This folding arm carries one motor, gear and rotor of a 112 g quadcopter. Datum: rotor axis x = y = 0, +x outward, z = 0 at the lower cover's joint; mm.

- Hinge at (-74, -3.4): Ø4 post, thrust faces z 3 and 10. Swing 116° toward -y. Stops at y = 5.2 (open) and -5.2 (folded); a buttress 5.6 from the hinge at 140° (open).
- Spring tooth, z 6.4 to 9.6, tip 0.3 wide, flanks 55°, free tip 4.75 from the hinge: at 149° open, -95° folded.
- Motor Ø8 x 16: axis y = 0, z = 6, front face x = -10.2. It needs downwash cooling; two Ø0.7 leads go to the hinge.
- Gear Ø16.1, top z 8.7. Bush Ø3 x 2, flange Ø4 seated at z 11.3.
- Cover: spigot radius 8.67, 3 tall; inner hook 4 wide, underside z 2.8; 1.4 mm screws at (-11.9, ±6.2) and (-40, 0), from z 3.
- Guard hook: 6 wide, underside z 1.6, tip x = 10.95. Guard keys: 1.4 wide at x = -1.2, from y = ±8.3 outward, top z 0.5.
- Blades pass at z 16; the hub's Ø4.6 stem reaches down to z 13.9.
- Load: 10 N at the rotor axis.
- 100,000 a year.

Motor, leads and gear all go in from below, so the arm is a channel open at the bottom: 10.3 mm wide, 1 mm walls, with a round pod for the gear. ABS is tough enough, and injection moulding forms it in one piece; one window in the pod's wall serves both hooks.

Toward the hinge the channel becomes a tongue 6.8 mm deep, which leaves 0.1 mm at each thrust face. Two inner ribs bring its second moment of area to about 119 mm⁴. An upward 10 N gives 10 x 68.5 x 4.2 / 119 = 24 MPa beside the eye.

The eye has a 4.2 mm bore and two 0.45 mm notches for the tooth. Its centre is offset by 3.4 mm, toward the side that folds.

A saddle in front and a narrow spine behind seat the motor from above. Pads on the walls pinch it by 0.05 mm a side against turning. Air enters by six slots over the can and passes on both sides of the spine.

The part in CadQuery (millimetres):

```python
"""Rear left arm. Heights here are 32 more than in the brief: the lower cover's joint is at z = 32."""

from math import acos, atan2, cos, degrees, hypot, radians, sin, tan
import cadquery as cq

WALL = 1.0
RIB = 0.9
DRAFT = 0.7
PILOT, BOSS, WELL_BOSS = 1.1, 3.0, 4.7  # for thread-forming screws of 1.4
EDGE_BLEND = 0.7
ARM = dict(length=74, angle=59, fold=116, tongue=35.1, ridge=44, step=(-47, -51.5))
ARM_HALF, ARM_BOTTOM, ARM_TOP, ARM_BEVEL, TONGUE_H = 5.15, 32, 44.2, 0.6, 6.8
RIDGE_END, RIDGE_SKEW = -54.7, -0.55
EYE_R, EYE_WALL, EYE_OFFSET = 5.5, 1.3, 3.4  # the hinge lies toward the side that folds against the body
POST_D = 4
POST_PLAY = 0.2
POST_SPLIT = 5
EYE_HUB_D, WIRE_GATE, WIRE_GATE_H = 6.1, (128, 192), 2.6
DETENT_Z = 3.3
NOTCH = 0.45
NOTCH_FLANK = 55
POD_R, POD_TOP_R, POD_BOTTOM, POD_SHOULDER, CROWN_TOP, POD_ROOF = 9.7, 9.2, 27.5, 44.8, 46.2, 43.3
BULGE_X, BULGE_R, BULGE_TOP = 3.7, 7.6, 37.5
CATCH_HALF, CATCH_BACK, CATCH_Z = 3.2, 9.7, (33.6, 36.3)
SNAP_HALF = 2
SNAP_Z = 34.8
SPIGOT_R = 7.7
COLLAR_BLOCK = (-9.4, 6.4)
VENTS, VENT_FIRST, VENT_PITCH, VENT_Y = 3, -13.2, 5.1, 2.3
POD_EAR, EAR_TOP, EAR_SEAT = (-11.9, 6.2), 35, 33.7
ARM_SCREW_X = -40
TONGUE_RIBS = (-2.1, 2.2)
TONGUE_RIB_X = -50
MOTOR_D = 8
MOTOR_L = 16
MOTOR_FACE = -10.2
MOTOR_Z = 38
SADDLES = (-11, -20.9)
MOTOR_PLAY = 0.15
SPINE_HEEL = 2.5  # the spine ends in the motor's back stop, and the cooling air passes on both sides of it
PINCH_X, MOTOR_PINCH = (-17, -14.5), 0.05  # a pad on each of the arm's springy walls presses on the can and keeps it from turning
BUSH_PRESS = 0.04
BUSH_D = 3
BUSH_BOSS_D = 4.9
GUARD_SIDE = 32.6
KEY_X, KEY_Y, KEY_W = -1.2, 8.3, 1.4  # a tapered key on each side of the guard seats in a slot of the pod, so that the guard cannot tip into the blades

EYE = (-ARM["length"], -EYE_OFFSET)
TONGUE, TONGUE_TOP = ARM["tongue"], ARM["tongue"] + TONGUE_H


def outline(corners):
    """A polygon, rounded where a corner has a radius."""
    points = [c[:2] for c in corners]
    sketch = cq.Sketch().polygon([*points, points[0]])
    for x, y, radius in (c for c in corners if len(c) > 2):
        sketch = sketch.vertices(cq.NearestToPointSelector((x, y, 0))).fillet(radius).reset()
    return sketch


def both_sides(half):
    """The corners of a symmetric outline from those of its +y half."""
    return [*[(x, -y, *r) for x, y, *r in half], *half[::-1]]


def pair(x, y):
    return [(x, y), (x, -y)]


def grown(corners, by):
    """The corners of a counterclockwise outline whose sides have all moved outward."""
    moved = []
    for i, (x, y, *radius) in enumerate(corners):
        before, after = corners[i - 1], corners[(i + 1) % len(corners)]
        a, b = hypot(x - before[0], y - before[1]), hypot(after[0] - x, after[1] - y)
        n1 = ((y - before[1]) / a, (before[0] - x) / a)
        n2 = ((after[1] - y) / b, (x - after[0]) / b)
        k = by / (1 + n1[0] * n2[0] + n1[1] * n2[1])
        moved.append((x + k * (n1[0] + n2[0]), y + k * (n1[1] + n2[1]), *[r + by for r in radius]))
    return moved


def tapered(corners, low, high, true_at, angle=DRAFT):
    """A drafted prism along z that has the outline's size at true_at; a positive angle narrows it upward."""
    ends = [outline(grown(corners, (true_at - z) * tan(radians(angle)))).moved(cq.Location(cq.Vector(0, 0, z))) for z in (low, high)]
    return cq.Workplane("XY").placeSketch(*ends).loft(ruled=True)


def peg(d, root, tip):
    """A drafted boss, pin or hole along z, d across at its tip."""
    height = abs(tip - root)
    return cq.Solid.makeCone(d / 2 + height * tan(radians(DRAFT)), d / 2, height, cq.Vector(0, 0, root), cq.Vector(0, 0, 1 if tip > root else -1))


def rod(d, low, high):
    return cq.Workplane("XY", origin=(0, 0, low)).circle(d / 2).extrude(high - low)


def block(x0, x1, y0, y1, z0, z1):
    return cq.Workplane("XY", origin=(x0, y0, z0)).box(x1 - x0, y1 - y0, z1 - z0, centered=False)


def rib(x0, x1, y0, y1, root, tip):
    """A drafted rib or slot along z, with these sizes at its tip."""
    corners = [(x0, y0), (x1, y0), (x1, y1), (x0, y1)]
    return tapered(corners, min(root, tip), max(root, tip), tip, DRAFT if tip > root else -DRAFT)


def turned(corners):
    """A half section (r, z), revolved about z."""
    return cq.Workplane("XZ").placeSketch(outline(corners)).revolve(360, (0, 0, 0), (0, 1, 0))


def polar(r, angle, centre=(0, 0)):
    return (centre[0] + r * cos(radians(angle)), centre[1] + r * sin(radians(angle)))


def lead_in(d, z, way, size=0.3):
    """The chamfer at the mouth of a hole that runs from z in the direction way."""
    return cq.Solid.makeCone(d / 2 + size, d / 2 - 0.1, size + 0.1, cq.Vector(0, 0, z), cq.Vector(0, 0, way))


def top_view(depth, low, high):
    """The arm's drafted side walls: a straight channel and the hinge eye."""
    (ex, ey), half, r = EYE, ARM_HALF - depth, EYE_R - depth * EYE_WALL
    true_at = TONGUE + TONGUE_H / 2
    dx, dy = 0.45 * depth, half - ey
    tangent = degrees(atan2(dy, dx) + acos(r / hypot(dx, dy)))
    ends = []
    for z in (low, high):
        grow = (true_at - z) * tan(radians(DRAFT))
        y, radius = half + grow, r + grow
        x = ex + (radius - (y - ey) * sin(radians(tangent))) / cos(radians(tangent))
        ends.append(
            cq.Workplane("XY", origin=(0, 0, z))
            .moveTo(x, y)
            .lineTo(*polar(radius, tangent, EYE))
            .threePointArc(polar(radius, tangent / 2 + 180, EYE), (ex + radius, ey))
            .lineTo(ex + radius, y)
            .close()
            .val()
        )
    channel = tapered([(ex + 2, -half), (0, -half), (0, half), (ex + 2, half)], low, high, true_at)
    return channel.union(cq.Workplane(obj=cq.Solid.makeLoft(ends, True)))


def arm_skin(depth=0):
    """The arm's outer body, or the room that lies depth inside it."""
    sections = []
    for x, skew, inner, outer in ((12, 0, ARM_TOP, ARM_TOP), (COLLAR_BLOCK[0], 0, ARM_TOP, ARM_TOP), (RIDGE_END, RIDGE_SKEW, ARM["ridge"], TONGUE_TOP + 0.15),
                                  (RIDGE_END - 2, RIDGE_SKEW, TONGUE_TOP, TONGUE_TOP), (-90, 0, TONGUE_TOP, TONGUE_TOP)):
        middle, lean = (inner + outer) / 2 - 1.02 * depth, inner - outer
        x += 0.5 * depth
        flat, fall = ARM_HALF - ARM_BEVEL, 0 if depth or inner == TONGUE_TOP else 4
        heights = [(-10, 25), (10, 25), (10, middle - lean - fall), (flat, middle - lean * flat / 10), (-flat, middle + lean * flat / 10), (-10, middle + lean - fall)]
        sections.append(cq.Wire.makePolygon([cq.Vector(x + y * skew, y, z) for y, z in heights], close=True))
    low = ARM_BOTTOM - 1
    crown = [(0, low), (POD_R + 0.04, low), (POD_TOP_R, POD_SHOULDER, 0.5), (8.2, POD_SHOULDER), (8.1, POD_SHOULDER + 0.7), (4, CROWN_TOP), (3.9, POD_ROOF + WALL),
             (BUSH_BOSS_D / 2, POD_ROOF + WALL), (BUSH_BOSS_D / 2 - 0.05, CROWN_TOP - 0.7), (0, CROWN_TOP - 0.7)]
    room = [(0, low - 1), (POD_R + 0.08 - depth, low - 1), (POD_TOP_R + 0.04 - depth, POD_SHOULDER - depth), (3.9 + depth, CROWN_TOP - 0.2 - depth), (3.85 + depth, POD_ROOF + WALL - depth), (0, POD_ROOF + WALL - depth)]
    skin = (
        top_view(depth, low - depth, 48)
        .intersect(cq.Workplane(obj=cq.Solid.makeLoft(sections, True)))
        .cut(rod(16, 30, 50))
        .union(turned(room if depth else crown))
    )
    if not depth:
        bulge_top_r = BULGE_R - (BULGE_TOP - ARM_BOTTOM) * tan(radians(DRAFT))
        skin = skin.union(peg(2 * bulge_top_r, low, BULGE_TOP).translate(cq.Vector(BULGE_X, 0, 0)))
        skin = skin.union(tapered(both_sides([(COLLAR_BLOCK[0], COLLAR_BLOCK[1], 0.6), (-5, COLLAR_BLOCK[1])]), low, ARM_TOP - 0.5, ARM_BOTTOM))
        for x, y in pair(*polar(POD_TOP_R - 0.2, 32)):
            skin = skin.union(turned([(0, BULGE_TOP - 1), (1.4, BULGE_TOP - 1), (1.3, 43, 1), (0, 43)]).translate((x, y, 0)))
    return skin


def arm_notches():
    """Openings in the arm's rim: for the cover's ears, the guard's keys and the motor leads."""
    reach, play = WELL_BOSS / 2 + 0.1, 0.1
    gate = [polar(3.5, WIRE_GATE[0], EYE), polar(7.5, WIRE_GATE[0], EYE), polar(7.5, WIRE_GATE[1], EYE), polar(3.5, WIRE_GATE[1], EYE)]
    key_slot = rib(KEY_X - KEY_W / 2 - play, KEY_X + KEY_W / 2 + play, KEY_Y - 0.15, POD_R + 1, POD_BOTTOM - 1, GUARD_SIDE)
    return [rib(POD_EAR[0] - reach, POD_EAR[0] + reach, -10, 10, ARM_BOTTOM - 2, EAR_TOP), key_slot, key_slot.mirror("XZ"),
            tapered(gate, TONGUE - 1, TONGUE + WIRE_GATE_H, TONGUE)]


def pod_window():
    """The guard's hook catches on its outer sill, and the cover's hook on its inner one."""
    return block(CATCH_BACK, 30, -CATCH_HALF, CATCH_HALF, *CATCH_Z).union(block(SPIGOT_R, 30, -SNAP_HALF - 0.3, SNAP_HALF + 0.3, SNAP_Z, CATCH_Z[1]))


def tooth_half(height):
    """Half the width of a detent's tooth, or of its notch, this far from the tip."""
    return 0.15 + height / tan(radians(NOTCH_FLANK))


def motor_seat():
    back = MOTOR_FACE - MOTOR_L - MOTOR_PLAY
    return cq.Workplane("YZ", origin=(back, 0, MOTOR_Z)).circle(MOTOR_D / 2).extrude(MOTOR_L + 2 * MOTOR_PLAY)


def ear(d, low, high):
    """A round-ended boss that stands out from the arm's side."""
    x, y = POD_EAR
    ends = []
    for z in (low, high):
        grow = (high - z) * tan(radians(DRAFT))
        r, inner = d / 2 + grow, ARM_HALF - 0.6 - grow
        ends.append(
            cq.Workplane("XY", origin=(0, 0, z))
            .moveTo(x - r, inner)
            .lineTo(x + r, inner)
            .lineTo(x + r, y)
            .threePointArc((x, y + r), (x - r, y))
            .close()
            .val()
        )
    boss = cq.Workplane(obj=cq.Solid.makeLoft(ends, True))
    return boss.faces(">Z").edges("not <Y").fillet(EDGE_BLEND)


def make_fittings():
    """Motor cradle, screw boss, the tongue's ribs and the eye's hub."""
    back, rim = MOTOR_FACE - MOTOR_L - MOTOR_PLAY, ARM_HALF - WALL / 2
    fittings = rib(SADDLES[0] - RIB / 2, SADDLES[0] + RIB / 2, -rim, rim, 46, MOTOR_Z + 1.8)
    for span in ((back - SPINE_HEEL, SADDLES[1] + RIB / 2), (SADDLES[0], MOTOR_FACE + 1.4)):
        fittings = fittings.union(rib(*span, -RIB / 2, RIB / 2, 46, MOTOR_Z + 2.3))
    fittings = fittings.cut(motor_seat())
    pad_y = MOTOR_D / 2 - MOTOR_PINCH
    pad = tapered([(PINCH_X[0], pad_y), (PINCH_X[1], pad_y), (PINCH_X[1], rim), (PINCH_X[0], rim)], MOTOR_Z - 1, 46, MOTOR_Z, -DRAFT)
    fittings = fittings.union(pad).union(pad.mirror("XZ"))
    for y in TONGUE_RIBS:
        fittings = fittings.union(rib(EYE[0] - 3 * (y > 0), TONGUE_RIB_X, y - RIB / 2, y + RIB / 2, 46, TONGUE + WALL + 0.1))
    fittings = fittings.union(peg(BOSS, 46, EAR_TOP).translate(cq.Vector(ARM_SCREW_X, 0, 0)))
    fittings = fittings.union(peg(EYE_HUB_D, 46, TONGUE).translate(cq.Vector(*EYE, 0)))
    return fittings.intersect(arm_skin(WALL / 2))


def make_arm():
    """The rear left arm: a channel open below, with the gear pod and the hinge eye."""
    start, end = ARM["step"]
    below = (
        cq.Workplane("XZ")
        .polyline([(25, ARM_BOTTOM), (start, ARM_BOTTOM), (end, TONGUE), (-95, TONGUE), (-95, 20), (25, 20)])
        .close()
        .extrude(45, both=True)
    )
    part = arm_skin().cut(arm_skin(WALL))
    for opening in (below, *arm_notches(), pod_window()):
        part = part.cut(opening)
    part = part.union(make_fittings())
    boss = ear(BOSS, EAR_TOP, 41.4)
    part = part.union(boss).union(boss.mirror("XZ"))

    for x, y in (*pair(*POD_EAR), (ARM_SCREW_X, 0)):
        for hole in (peg(PILOT, EAR_TOP, EAR_SEAT + 6), lead_in(PILOT, EAR_TOP, 1, 0.2)):
            part = part.cut(hole.translate(cq.Vector(x, y, 0)))
    part = part.cut(rod(BUSH_D - BUSH_PRESS, POD_ROOF - 1, 48)).cut(lead_in(BUSH_D - BUSH_PRESS, POD_ROOF, 1, 0.2))

    # the bore on the hinge posts
    bore = POST_D + POST_PLAY
    for hole in (peg(bore, TONGUE - 0.1, TONGUE + POST_SPLIT), peg(bore, TONGUE_TOP + 0.1, TONGUE + POST_SPLIT),
                 lead_in(bore, TONGUE_TOP, -1), lead_in(bore, TONGUE, 1, 0.2)):
        part = part.cut(hole.translate(cq.Vector(*EYE, 0)))

    opened = ARM["angle"] - 270
    notch = tapered(both_sides([(EYE_R - NOTCH, tooth_half(0)), (EYE_R + 0.3, tooth_half(NOTCH + 0.3))]), TONGUE - 1, TONGUE_TOP + 1, TONGUE + DETENT_Z, -DRAFT)
    for angle in (opened, opened + ARM["fold"]):  # detent notches
        part = part.cut(notch.rotate((0, 0, 0), (0, 0, 1), angle).translate((*EYE, 0)))

    # dimples in the crown
    dimples = cq.Workplane("XY", origin=(0, 0, CROWN_TOP - 0.55)).pushPoints(pair(*polar(6, 140))).circle(0.6).extrude(1)
    # vents over the motor
    vents = (
        cq.Workplane("XY", origin=(0, 0, 42.2))
        .pushPoints([p for k in range(VENTS) for p in pair(VENT_FIRST - k * VENT_PITCH, VENT_Y)])
        .slot2D(3.1, 2.1)
        .extrude(4)
    )
    return part.cut(dimples).cut(vents)


result = make_arm()
```
